- Top deck of a spraying quadcopter's centre frame; ties four arms together with a lower plate 44 mm beneath. 2,000 a year.
- Datum: craft centre. Arms lie at 45° to the sides.
- Arm clamps at radii 118 and 163. Each has M4 bolts 23 mm either side of the arm's line, an M4 screw on it, and 3 mm pips 8 mm either side.
- Four side walls, mid-thickness 144.5 mm out, each with two tabs 12 x 3 mm, 45 mm from its middle.
- A 120 mm square circuit board below, corners cut at 66 mm, must lift out through the deck.
- A bridge is screwed on from above, M3, at (±21, ±68).
- Glued on top: a 63 mm disc 109 mm ahead; modules up to 38 x 53 mm, 84 mm to each side.
- A signal lead in a grommet for a 20 mm hole, on each arm's line at radius 88.
- Canopy inside: 302 mm across, 174 mm to the corner faces.
- A corner wall round each arm begins 170 mm out and rises past the deck's edge.
- Per arm, shared with the lower plate: 1.8 kN up at the outer clamp, 1.6 kN down at the inner.

The clamps' opposed forces bend the deck between each pair, so I take 7075-T6 for its high yield strength, 2.28 mm thick. Everything the neighbours ask for is a hole in a flat outline, which suits laser cutting. Black anodising protects it from spray.

The outline is 299 mm across with corner faces at 169.5 mm, just inside the canopy and 0.5 mm short of the corner walls. The hatch is 124 mm across with corners at 68 mm, so the board passes with 2 mm along its edges and 1.7 mm at its corners, where the hatch is rounded. The bridge's four 4.22 mm holes take clinch nuts, so that nobody has to hold a nut underneath; their grip in such hard aluminium is still to be tested.

The wall slots are 16 x 3.3 mm, longer than the tabs. Pip holes are 3.2 mm and locate the clamps; bolt holes are 4.5 mm.

Seven windows with 10 mm corners save about 90 g: one at the rear, one at each side and one between each arm's clamps. The front stays whole, because the disc is glued there.

The part in CadQuery (millimetres):

```python
"""Upper plate."""

import math
import cadquery as cq

ARM_ANGLES = (225, 315, 45, 135)  # arms 1 to 4: front left, front right, rear right, rear left
QUARTERS = (0, 90, 180, 270)
SIDES = (-1, 1)
CLEAR = {3: 3.4, 4: 4.5, 5: 5.5}  # clearance holes, ISO 273 medium
PLATE_T = 2.28
UPPER_PLATE = (149.5, 169.5, 8)
CLAMP_RADII = (118, 163)  # two split clamps on each arm
CLAMP_BOLT_Y = 23
PIP_Y = 8
PIP_D = 3
WALL_R = 143
WALL_T = 3
TAB_X = 45
SLOT_L, SLOT_W = 16, 3.3  # longer than the tabs, as in the lower plate, which drains through them
PORT_D = 20
LEAD_HOLE_R = 88  # holes for the signal leads' grommets, one on each arm's line
HATCH = (62, 68, 6)  # in the upper plate: the motor plugs are reached and the board comes out through it
DECK_WINDOWS = [((0, 108), (104, 52)), ((-122, 0), (26, 92)), ((122, 0), (26, 92))]  # middles and sizes of lightening holes
CLAMP_WINDOW = (27, 46)  # the same, between an arm's two clamps
BRIDGE_SCREWS = [(x * 21, y * 68) for x in SIDES for y in SIDES]
CLINCH_HOLE = 4.22


def octagon(half_x, half_y, diagonal, radius):
    """The body's plan: four sides, and four corner faces square to the arms."""
    reach = diagonal * math.sqrt(2)
    right = [(reach - half_y, -half_y), (half_x, half_x - reach), (half_x, reach - half_x), (reach - half_y, half_y)]
    points = right + [(-x, -y) for x, y in right]
    return cq.Workplane("XY").polyline(points).close().extrude(PLATE_T).edges("|Z").fillet(radius)


def window(size):
    """A cutter for a lightening hole with rounded corners."""
    return cq.Workplane("XY").rect(*size).extrude(PLATE_T).edges("|Z").fillet(10)


def on_arms(radius, side=0):
    """Plan points that lie alike on all four arms."""
    points = []
    for angle in ARM_ANGLES:
        c, s = math.cos(math.radians(angle)), math.sin(math.radians(angle))
        points.append((radius * c - side * s, radius * s + side * c))
    return points


CLAMP_BOLTS = [point for radius in CLAMP_RADII for side in SIDES for point in on_arms(radius, side * CLAMP_BOLT_Y)]
TAB_SLOTS = [(side * TAB_X, WALL_R + WALL_T / 2) for side in SIDES]  # along one wall
CLAMP_SCREWS = [point for radius in CLAMP_RADII for point in on_arms(radius)]
PIP_HOLES = [point for radius in CLAMP_RADII for side in SIDES for point in on_arms(radius, side * PIP_Y)]
LEAD_HOLES = on_arms(LEAD_HOLE_R)

half, diagonal, radius = UPPER_PLATE
part = (
    octagon(half, half, diagonal, radius)
    .pushPoints(CLAMP_BOLTS + CLAMP_SCREWS)
    .circle(CLEAR[4] / 2)
    .cutBlind(PLATE_T)
    .pushPoints(PIP_HOLES)
    .circle(PIP_D / 2 + 0.1)
    .cutBlind(PLATE_T)
    .pushPoints(LEAD_HOLES)
    .circle(PORT_D / 2)
    .cutBlind(PLATE_T)
    .pushPoints(BRIDGE_SCREWS)
    .circle(CLINCH_HOLE / 2)
    .cutBlind(PLATE_T)
    .cut(octagon(HATCH[0], *HATCH))
)

for (x, y), size in DECK_WINDOWS:
    part = part.cut(window(size).translate((x, y, 0)))

clamp_window = window(CLAMP_WINDOW).translate((sum(CLAMP_RADII) / 2, 0, 0))
for angle in ARM_ANGLES:
    part = part.cut(clamp_window.rotate((0, 0, 0), (0, 0, 1), angle))

slots = cq.Workplane("XY").pushPoints(TAB_SLOTS).slot2D(SLOT_L, SLOT_W).extrude(PLATE_T)
for angle in QUARTERS:
    part = part.cut(slots.rotate((0, 0, 0), (0, 0, 1), angle))

result = part
```
